The thumb, 19 mm thick, moves a measuring linkage through a rigid cuff on its back, and a strap 7 mm wide and 0.5 mm thick closes round it. Take the linkage's hinge axis as datum: it lies across the thumb, 16.5 mm above the thumb's own axis, and a fixed 3 mm pin there leaves 5.3 mm between the next link's face and the pin's head. The cuff must turn freely through 240 degrees and pass on about 0.3 N, while the wearer may pull the strap with 20 N; it touches skin, should also suit thicker thumbs, and is made 20 times a year.

A saddle with a lug on its back does the job. Its inner radius is 12 mm, so thumbs up to 24 mm thick fit under it. It is 2 mm thick, 11 mm long and 22.7 mm wide. The strap would press square inner rims into the skin, so the saddle's rims are rounded to 0.5 mm all round.

The PLA print stands with its arc on the bed, so the layers run round the curve and up into the lug. In 0.2 mm layers the rounding next to the bed steps out by less than 0.2 mm at a time, so it needs no support. The lug does, as its flank hangs 1.5 to 2.2 mm above the bed.

The lug carries a 5 mm wide eye, 5 mm above the saddle's back. That leaves 0.3 mm of side play in the 5.3 mm available. The eye is reamed to 3.03 mm, and the lug widens to 8.4 mm at its foot and is blended into the saddle. The blend's radius is 1 mm, which ends 0.1 mm short of the rounded rims; 1.2 mm would run into them.

At each end a 7.6 mm notch leaves a round 3 mm bar for the strap. The notch's edges toward the skin are still square, and must be rounded to 0.5 mm with a file before the cuff is worn. With both legs of the strap pulling, the bar sees 40 × 7.6 / 8 / 2.65 = 14 MPa. That stress runs across the layers, so the bars deserve a pull test.

The model, in CadQuery:

```python
"""Thumb cuff."""

import math
import cadquery as cq

EDGE = 0.9
EYE_D = 6.6
PIN_FREE = 3.03
EYE_L = 5
SADDLE_T, SADDLE_L = 2, 11
SADDLE_RIM = 0.5
LUG_H, LUG_FOOT, LUG_BLEND = 5, 8.4, 1  # the blend ends short of the saddle's rounded rims
THUMB_SADDLE = (0, 12, 47)
CUFF_STRAP_W = 7
SLOT_PLAY = 0.6
CUFF_BAR_D, CUFF_SLOT_ANGLE = 3, 15  # the saddle thickens to its bars; each slot reaches this far in from its bar


def polar(radius, angle):
    return cq.Vector(radius * math.cos(math.radians(angle)), radius * math.sin(math.radians(angle)))


def saddle_points(side, radius, angle):
    """The centre of a saddle's arc, and of its two strap bars."""
    centre = cq.Vector(side, -LUG_H - SADDLE_T - radius)
    return centre, [centre + polar(radius + CUFF_BAR_D / 2, 90 + way * angle) for way in (1, -1)]


def cuff(side, radius, angle):
    (centre, bars), foot = saddle_points(side, radius, angle), -LUG_H - SADDLE_T + 0.5
    lug = (
        cq.Workplane("XZ", origin=(0, EYE_L / 2, 0))
        .moveTo(-LUG_FOOT / 2, foot)
        .lineTo(LUG_FOOT / 2, foot)
        .lineTo(EYE_D / 2, 0)
        .threePointArc((0, EYE_D / 2), (-EYE_D / 2, 0))
        .close()
        .extrude(EYE_L)
    )

    # saddle with a round end at each side; its back is one arc, tangent to both
    crown, end = centre + cq.Vector(0, radius + SADDLE_T), CUFF_BAR_D / 2
    drop = crown - bars[0]
    back = crown - cq.Vector(0, (drop.Length**2 - end**2) / (2 * (drop.y - end)))
    inner = [bar - (bar - centre).normalized() * end for bar in bars]
    outer = [bar + (bar - back).normalized() * end for bar in bars]
    piece = (
        cq.Workplane("YZ", origin=(-SADDLE_L / 2, 0, 0))
        .moveTo(inner[0].x, inner[0].y)
        .threePointArc(centre + cq.Vector(0, radius), inner[1])
        .threePointArc(bars[1] + cq.Vector(end, 0), outer[1])
        .threePointArc(crown, outer[0])
        .threePointArc(bars[0] - cq.Vector(end, 0), inner[0])
        .close()
        .extrude(SADDLE_L)
    )

    # the lug is blended into it
    piece = piece.union(lug)
    piece = piece.edges().filter(lambda e: abs(e.Center().y) > 1 and e.Center().z > 1 - LUG_H).fillet(EDGE)
    seam = cq.selectors.BoxSelector((-EYE_L, -EYE_L, -LUG_H - 0.5), (EYE_L, EYE_L, -LUG_H + 0.5))
    piece = piece.edges(seam).fillet(LUG_BLEND)

    # the strap presses the saddle's rims into the skin
    piece = piece.edges("<X or >X").fillet(SADDLE_RIM)

    piece = piece.cut(cq.Workplane("XZ", origin=(0, EYE_L / 2, 0)).circle(PIN_FREE / 2).extrude(EYE_L))

    # a notch and a bar for the strap at each end
    slot_w = CUFF_STRAP_W + SLOT_PLAY
    slot_plane = cq.Workplane("YZ", origin=(-slot_w / 2, 0, 0))
    for way in (1, -1):
        corners = [centre + polar(2 * radius, 90 + way * a) for a in (angle - CUFF_SLOT_ANGLE, 90)]
        piece = piece.cut(slot_plane.polyline([p.toTuple()[:2] for p in (centre, *corners)]).close().extrude(slot_w))
    for bar in bars:
        piece = piece.union(slot_plane.center(bar.x, bar.y).circle(CUFF_BAR_D / 2).extrude(slot_w))
    return piece


result = cuff(*THUMB_SADDLE)
```
